Design the metal end that joins a carbon rotor mast to its rotor hub. Heights are from the plane of the blades' flap pins.

The mast is a tube, 9.96 mm outside and 8 mm inside, cut off 12 mm below that plane. The hub has a 10 mm bore from 30 mm below to 4.5 mm above it, with a 3.1 mm cross hole 1 mm below for an M3 bolt. Further down, at 48.5 mm below, a 9 mm high collar is clamped to the mast with a set screw that would dent the bare tube.

The joint carries 25 N of lift, and torque of 1.15 N m in hover and 2.7 at peak, always in the same direction. The hub must come off after one bolt, while the end stays in the mast for good. Build quantity is two a year. Weight at this height is unwelcome.

One turned piece does two jobs: it gives the hub's bolt metal to bear on, and it backs the carbon wall under the set screw.

The upper part is 9.96 mm across, like the mast, and 16.5 mm long, so it fills the hub's bore to the top. The cross hole lies 11 mm above the tube's end. Peak torque puts 2.7 N m / 8.2 mm = 330 N on each wall. Over 3 x 1.73 mm that is about 63 MPa, easy for 7075-T6.

The spigot is 7.9 mm, which leaves 0.1 mm for adhesive in the tube. It is 42 mm long and so ends 54 mm below the pins, past the whole of the clamped collar. The bond has far more area than the torque needs; the collar sets the length.

A 6.5 mm bore right through saves weight and leaves 0.7 mm of wall in the spigot, which the carbon supports.

The model, in FreeCAD:

```python
"""Mast head, drawn upside down: z = 0 is the carbon tube's end, 12 mm below the flap pins, and z points down the mast."""

import FreeCAD as App
import Part
from FreeCAD import Vector

BOND = 0.1  # comes off a tube that is bonded into a bore; the carbon tubes are bought ground to their sizes
SLIP = 0.04  # comes off a shaft that slides through a bearing
MAST_D, MAST_BORE = 10, 8
LEAD = 0.3  # lead-in chamfer
MAST_END_BORE = 6.5
HEAD_LOW = -12
HEAD_SPIGOT = 42
HUB_TOP = 4.5
HUB_BOLT_Z = -1
BOLT_HOLE = 3.1


def barrel(d, z0, z1):
    return Part.makeCylinder(d / 2, z1 - z0, Vector(0, 0, z0))


def lead_in(shape, d, z, size=LEAD):
    rims = [
        e for e in shape.Edges
        if isinstance(e.Curve, Part.Circle)
        and abs(e.Curve.Radius - d / 2) < 1e-3
        and (e.Curve.Center - Vector(0, 0, z)).Length < 1e-3
    ]
    return shape.makeChamfer(size, rims)


def mast_end(length, spigot, bolt):
    """Bonded into the carbon mast. It takes a cross bolt, and its spigot backs the wall under the collar's set screw"""
    end = barrel(MAST_D - SLIP, -length, 0)
    end = end.fuse(barrel(MAST_BORE - BOND, 0, spigot))
    end = end.cut(barrel(MAST_END_BORE, -length, spigot)).removeSplitter()
    end = lead_in(end, MAST_D - SLIP, -length)
    end = lead_in(end, MAST_BORE - BOND, spigot)
    return end.cut(Part.makeCylinder(BOLT_HOLE / 2, MAST_D, Vector(0, -MAST_D / 2, -bolt), Vector(0, 1, 0)))


HEAD_SIZES = (HUB_TOP - HEAD_LOW, HEAD_SPIGOT, HUB_BOLT_Z - HEAD_LOW)

result = mast_end(*HEAD_SIZES)
Part.show(result)
```
